Closes the open end of a gearbox housing for good, on a robot that washes solar panels.

What it meets:
- Housing: 6063 aluminium tube, clear inside 72 × 62 mm with 1 mm corners, end sawn square.
- Gearbox: stands 21 mm inside that end.

What it must do:
- Keep out spray to IP65, through frost and hot sun, a range of about 60 K.
- Never need opening; the gearbox comes out the other way.
- Stay within the tube's end, where it can't be knocked.

The housing is vented, so there is no pressure on it. 400 are needed a year.

Since nobody opens it, I glue it in with epoxy: no screws, no flange, no gasket. The glue line then has to survive the temperature swing, and that picks the material. A plastic plug grows about 0.08 mm per metre and kelvin more than the tube. Over 72 mm and 60 K that is 0.35 mm, nearly all of the 0.4 mm that the glue fills on both sides together. Aluminium grows with the tube, so the joint stays at rest.

It is a plain rectangle, laser cut from 5 mm 5052 sheet. The thickness is there for the glue, as it gives a bond 5 mm deep all round. For a tube of nominal size it measures 71.6 × 61.6 mm, which leaves 0.2 mm per side for the epoxy. Sunk 1 mm below the tube's end, it still clears the gearbox by 15 mm.

Extruded tube this large may be half a millimetre or more off, and a plug of that one size won't go into a tight one. So the plugs are cut to the tube. Each delivery is measured first, also across the middle of the sides, which may bow inward. The smallest clear inside each way goes into the program, which makes the plug 0.4 mm smaller. Where a tube of that delivery is a little wider, the epoxy fills the difference.

The faces are painted. The edge is masked, so that the epoxy grips metal.

The model, in CadQuery:

```python
"""Case plug.

Its inner face lies on x = 0, 6 mm inside the tube's end, and x points out of the tube.
z = 0 is the outer face of one of the tube's 70 mm sides.
"""

import cadquery as cq

CASE_W = 80  # housing of the roller's gear motor
CLEAR_W, CLEAR_H = 72, 62  # its clear inside: nominal here; put in the smallest measured in each delivery of tube
PLUG_T, PLUG_R = 5, 1
PLUG_GLUE = 0.2  # per side


result = (
    cq.Workplane("YZ")
    .center(0, CASE_W / 2)
    .rect(CLEAR_H - 2 * PLUG_GLUE, CLEAR_W - 2 * PLUG_GLUE)
    .extrude(PLUG_T)
    .edges("|X")
    .fillet(PLUG_R)
)
```
